On one side a robot's wrist swings on this part, while a fast shaft runs through its middle. Datum: the outer face of the forearm's ear; inward is positive.

- Ear: recess Ø72, 10 deep; then a Ø44 bore to 18; four M4 threads on Ø57 in the recess's floor.
- Wrist bearing: 30 × 42 × 7, from about 19 to 26. The reducer on the far side places the wrist along the axis, so this position varies a little.
- The wrist has a floor at 28.
- Shaft: Ø8, 5,700 rpm, on a ball bearing 8 × 16 × 5 that must end level with 0.
- A lip seal, 8 × 14 × 4, keeps the wrist's grease from the belt outside.
- A belt runs just outside 0, so nothing may stand out.
- Radial load from the wrist: 1 kN.
- 200 a year.

Three fits must share one axis here: the ear's bore, the wrist bearing and the shaft's bearing. A turned piece gives that, with spigot and journal finished in one chucking. The shaft's bearing seat opens the other way, behind a Ø10 bore, so it is bored in a second chucking, with the spigot held in soft jaws that are bored in place. 6061-T6 is ample: 1 kN acts 4.5 mm beyond the spigot, which is about 2 MPa in the journal.

The flange is Ø70 and lies from 4 to 10, so the M4 heads, 4 high, end level with the ear. Only a Ø26 hub reaches out to 0, and holds the shaft's bearing.

The Ø43.96 spigot fills the ear's bore. The journal is 29.98, a sliding fit, and its shoulder is at 18, 1 mm short of the bearing. The ring can therefore settle where the wrist puts it, and is then bonded.

Inside, the 15.99 bearing seat is at the outer end and the seal's Ø14 seat at the inner end, so the bearing runs on the dry side. The piece ends at 27, 1 mm off the wrist's floor.

CAD program (FreeCAD, mm):

```python
"""J6 cartridge."""

import math
import FreeCAD as App
import Part
from FreeCAD import Vector

CLEAR = {2: 2.4, 3: 3.4, 4: 4.5, 5: 5.5, 6: 6.6, 8: 9, 10: 11, 12: 13.5}
FIT, SLIP, PRESS = 0.04, 0.02, 0.01  # a spigot is this much under its seat; a shaft under its hubs and rings; a pressed ring is this tight


def polar(r, angle):
    return r * math.cos(math.radians(angle)), r * math.sin(math.radians(angle))


def ring(pcd, count, first=0):
    return [polar(pcd / 2, first + 360 * k / count) for k in range(count)]


def turned(profile):
    """Revolves a profile (r, z) about the z axis."""
    points = [Vector(r, 0, z) for r, z in profile]
    face = Part.Face(Part.makePolygon(points + points[:1]))
    return face.revolve(Vector(0, 0, 0), Vector(0, 0, 1), 360)


def steps(*rounds):
    """The outside of a stepped round piece: (d, from, to) for each step."""
    return [p for d, a, b in rounds for p in ((d / 2, a), (d / 2, b))]


FORE_HALF = 86
FORK_FAR = 68
CARTRIDGE_D = 44
CARTRIDGE_FLANGE = (70, 10)
CARTRIDGE_BOLTS = ring(57, 4, 45)
BEARING5 = (30, 42, 7)
BEARING_688 = (8, 16, 5)
SHAFT_SEAL = (8, 14, 4)


def sealed_bore(low, high):
    """From high down to low: a lip seal's seat, its shoulder, and the seat of the 688 bearing on the dry side."""
    r, wide, seal, floor = (BEARING_688[1] - PRESS) / 2, BEARING_688[2], SHAFT_SEAL[1] / 2, high - SHAFT_SEAL[2] - 1
    return [(seal + 0.3, high), (seal, high - 0.3), (seal, floor), (seal - 2, floor), (seal - 2, low + wide + 1), (r - 1, low + wide + 1), (r - 1, low + wide), (r, low + wide), (r, low + 0.3), (r + 0.3, low)]


CARTRIDGE_LONG, CARTRIDGE_NECK = 27, FORE_HALF - FORK_FAR
CARTRIDGE = [*steps((26, 0, 4), (CARTRIDGE_FLANGE[0], 4, CARTRIDGE_FLANGE[1]), (CARTRIDGE_D - FIT, CARTRIDGE_FLANGE[1], CARTRIDGE_NECK), (BEARING5[0] - SLIP, CARTRIDGE_NECK, CARTRIDGE_LONG - 1)),
             (BEARING5[0] / 2 - 1, CARTRIDGE_LONG), *sealed_bore(0, CARTRIDGE_LONG)]
CARTRIDGE_HOLES = [Part.makeCylinder(CLEAR[4] / 2, CARTRIDGE_FLANGE[1] - 4, Vector(x, y, 4)) for x, y in CARTRIDGE_BOLTS]

result = turned(CARTRIDGE).cut(CARTRIDGE_HOLES)
Part.show(result)
```
